- Holds a part sensor upright at the edge of a loading opening.
- Datum: the front rail's top face, its front edge, and the sensor's mounting side.
- The rail is 40 deep. It has two M5 threads, 14 behind the front edge, at 10 and 26 from the sensor's side.
- The sensor is 16 wide, 24 deep and 124 high, and starts 10 above the rail. Its two M4 threads are in the mounting side, 50 behind the front edge, at heights 70 and 110.
- The sensor looks forward, so nothing may cover its front.
- A sleeve or part may brush its top with 20 N.
- 100 cells a year, one in each.

The sensor stands at the rail's rear edge while its threads face sideways, so the bracket needs three faces square to each other. One blank of 2 mm DC01 with two bends gives them, and powder coating finishes it.

The foot turns forward onto the rail and takes both M5 screws. From its rear edge a web rises 138 mm. It is 33 wide at the foot and tapers to a narrow tip, so it takes little of the opening. From the web's straight edge a 26 mm flange turns rearward along the sensor's side, with two M4 holes. The web stays beside the sensor and leaves its front free.

This flange starts 24 up, so the web alone carries the load at the foot. A 20 N push at the top, 130 mm higher, gives 2,600 / (33 × 2²/6) = 118 MPa. DC01 yields at 140 or more, so a harder knock bends the bracket.

The model, in build123d:

```python
"""Sensor bracket. X runs from the sensor's mounting side, away from the sensor; Y up from the rail's top; Z forward, from 34 behind the rail's front edge."""

import math
from typing import NamedTuple
from build123d import *

class Panel(NamedTuple):
    """A flat face of a sheet piece. holes: (x, y, d) or outlines; flanges: (point on its edge, heading, angle, Panel), whose y runs outward."""
    corners: list
    holes: list = ()
    flanges: list = ()


class Sheet(NamedTuple):
    t: float  # also the bends' inner radius
    panel: Panel
    taps: tuple = ()


def grid(us, vs):
    return [(u, v) for u in us for v in vs]


def rect(u0, u1, v0, v1, r=0):
    return [(u0, v0, r), (u1, v0, r), (u1, v1, r), (u0, v1, r)]


def rounds(points, d):
    return [(*p, d) for p in points]


PITCH = {3: 0.5, 4: 0.7, 5: 0.8, 6: 1, 8: 1.25, 10: 1.5, 12: 1.75, 16: 2, 32: 1.5}
CLEAR = {3: 3.4, 4: 4.5, 5: 5.5, 6: 6.6, 8: 9, 10: 11, 12: 13.5, 16: 18}
SENSOR_SCREWS = (70, 110)
SENSOR_BRACKET = Sheet(2, Panel([(2, 4), (35, 4), (35, 22), (8, 138, 2), (4, 138), (4, 16), (2, 16)], (), [
    ((0, 4), 270, 90, Panel([(-35, 0), (-2, 0), (-2, 26, 3), (-35, 26, 3)], rounds(grid((-26, -10), (16,)), CLEAR[5]))),
    ((4, 0), 180, -90, Panel([(24, 0), (138, 0), (138, 26, 3), (24, 26, 3)], rounds(grid(SENSOR_SCREWS, (14,)), CLEAR[4])))]))
SKETCH_PLANE = {"X": Plane.YZ, "Y": Plane.XZ, "Z": Plane.XY}


def spot(axis, level, point=(0, 0)):
    place = list(point[:2])
    place.insert("XYZ".index(axis[-1]), level)
    return Vector(*place)


def outward(way):
    return spot(way, -1 if way[0] == "-" else 1)


def outline(corners):
    """A face from corners (u, v) or (u, v, radius)."""
    if isinstance(corners, Face):
        return corners
    turns = []
    for before, corner, after in zip(corners[-1:] + corners[:-1], corners, corners[1:] + corners[:1]):
        here, r = Vector(*corner[:2]), corner[2] if len(corner) > 2 else 0
        a, b = (Vector(*before[:2]) - here).normalized(), (Vector(*after[:2]) - here).normalized()
        half = math.radians(a.get_angle(b)) / 2
        turns.append([here + a * (r / math.tan(half)), here + (a + b).normalized() * (r / math.sin(half) - r), here + b * (r / math.tan(half))] if r else [here])
    return joined(turns)


def joined(turns):
    edges = []
    for turn, following in zip(turns, turns[1:] + turns[:1]):
        if len(turn) == 3:
            edges.append(Edge.make_three_point_arc(*turn))
        if (following[0] - turn[-1]).length > 1e-6:
            edges.append(Edge.make_line(turn[-1], following[0]))
    return Face(Wire(edges))


def sketched(axis, level, shape):
    return Pos(spot(axis, level)) * (SKETCH_PLANE[axis] * outline(shape))


def drill(*patterns):
    for h in patterns:
        steps = [(h.d, h.depth), *([h.sink] if h.sink else [])]
        if h.kind == "tapped":
            steps.append((h.d - PITCH[h.d], h.passage or h.depth + 2 * PITCH[h.d]))
        if h.kind == "reamed":
            steps.append((h.d - 0.2, h.depth + 1))
        for d, depth in (step for step in steps if step[1]):
            add([Solid.make_cylinder(d / 2, depth, Plane(spot(h.way, h.at, p), z_dir=-outward(h.way))) for p in h.points], mode=Mode.SUBTRACT)
        for p in h.points * bool(h.passage):  # the drill's point
            add(Solid.make_cone(d / 2, 0, 0.3 * d, Plane(spot(h.way, h.at, p) - outward(h.way) * h.passage, z_dir=-outward(h.way))), mode=Mode.SUBTRACT)


def fold(panel, t, place):
    add(place * Solid.extrude(outline(panel.corners), (0, 0, t)))
    for at, way, angle, flange in panel.flanges:
        edge, height = place * Pos(*at) * Rot(0, 0, way - 90), 2 * t if angle > 0 else -t
        root = [c[0] for c in flange.corners if c[1] == 0]
        add(edge * Solid.revolve(sketched("Y", 0, rect(min(root), max(root), 0, t)), abs(angle), Axis((0, 0, height), (angle, 0, 0))))
        fold(flange, t, edge * Pos(0, 0, height) * Rot(angle, 0, 0) * Pos(0, 0, -height))
    if panel.holes:
        add([place * (Solid.extrude(outline(h), (0, 0, t)) if isinstance(h, list) else Pos(*h[:2]) * Solid.make_cylinder(h[2] / 2, t)) for h in panel.holes], mode=Mode.SUBTRACT)


sheet = SENSOR_BRACKET

with BuildPart() as piece:
    fold(sheet.panel, sheet.t, Location())
    drill(*sheet.taps)

result = piece.part
```
